Cables leave a control board along its upper and lower edges, and a support beyond each edge must take any tug before it reaches the plugs. It spans the 350 mm between two steel frame posts, in a gap at least 110 mm high, and the cables, 4.4 to 6.3 mm thick, run vertically behind it with a closing panel 31 mm from its rear face. Measured from the left post, cables pass at 65, 95, 125, 155, 200, 225, 250 and 280 mm below the board, and at 65, 95, 125 and 225 above it. A tug by hand is taken as 50 N along one cable, and the cabinets need 80 supports a year.

Each cable needs a fixed place to be tied, in line with its plug. A flat strip between the posts gives that and leaves the depth behind it for the cables.

The strip is S235 steel, 350 x 20 x 2 mm, laser cut and welded to both posts. It stands on edge, so a tug along a cable bends it across its 20 mm height. Even if the ends were free to turn, 50 N x 350 / 4 = 4,375 N mm would give only about 33 MPa at a hole.

Each of the eight cable positions has two 5 mm holes, 10 mm apart. A cable tie goes through one, round the cable and back through the other, so it can't slide along the strip.

The four upper positions all occur among the eight lower ones. One pattern therefore serves both places, and the upper strip just has holes left over.

CAD program (build123d, mm):

```python
"""Tie bar.

x is measured in the machine, where the left post's inner face is at 1605: take 1605 off for the distance from that post.
y = 0 is the strip's rear face, where the cables lie, and z = 0 is its mid-height.
"""

from build123d import *

W = 2050
CORNER = 95
TUBE = 40
HALF = TUBE / 2
OPENING = (CORNER, 1565)
POSTS = [OPENING[0] - HALF, OPENING[1] + HALF, W - CORNER + HALF]
TIE_T = 2
PLUGS = {  # the I/O board's connectors: x in the machine, row, nets
    "supply": (1855, -1, ["+24V_IN", "GND"]),
    "sensor": (1670, -1, ["+24V_A", "SHUT2", "GND", "SHUT1"]),  # M12 pins to IEC 60947-5-2
    "bus": (1700, -1, ["+24V_S", "A", "GND", "B"]),  # +24V_S is live only while the door is shut
    "meter": (1730, -1, ["+24V_B", "GND"]), "pc": (1760, -1, ["+24V_B", "GND", "A", "B"]), "start": (1805, -1, ["START", "GND"]), "door": (1830, -1, ["DOOR", "GND"]),
    "guard": (1885, -1, ["SHUT1", "SHUT2", "GND", "SAFE1", "SAFE2", "CHECK"]),
    "lamp": (1670, 1, ["+24V_S", "UV_N"]), "fan": (1700, 1, ["+24V_C", "GND", "SPEED"]),
    "motor": (1730, 1, ["M1", "M2", "+24V_B", "BRAKE_N", "+5V", "GND", "ENC_A", "ENC_B"]), "light": (1830, 1, ["+24V_B", "LIGHT_N"])}
BACK = (0, 1, 0)
CUT = Mode.SUBTRACT


def seats(xs, ys, zs, way):
    """A grid of places whose z axes point one way."""
    return [Plane((x, y, z), z_dir=way).location for x in xs for y in ys for z in zs]


def about(middle, span):
    return [middle - span / 2, middle + span / 2]


def block(xs, ys, zs, mode=Mode.ADD):
    with Locations((sum(xs) / 2, sum(ys) / 2, sum(zs) / 2)):
        Box(*[abs(b - a) for a, b in (xs, ys, zs)], mode=mode)


def drill(places, d, depth=18):
    with Locations(*places):
        Cylinder(d / 2, depth, align=(Align.CENTER, Align.CENTER, Align.MAX), mode=CUT)


with BuildPart() as bar:
    block((POSTS[1] + HALF, POSTS[2] - HALF), (-TIE_T, 0), (-10, 10))
    drill(seats([side for x in sorted({plug[0] for plug in PLUGS.values()}) for side in about(x, 10)], [0], [0], BACK), 5)

result = bar.part
```
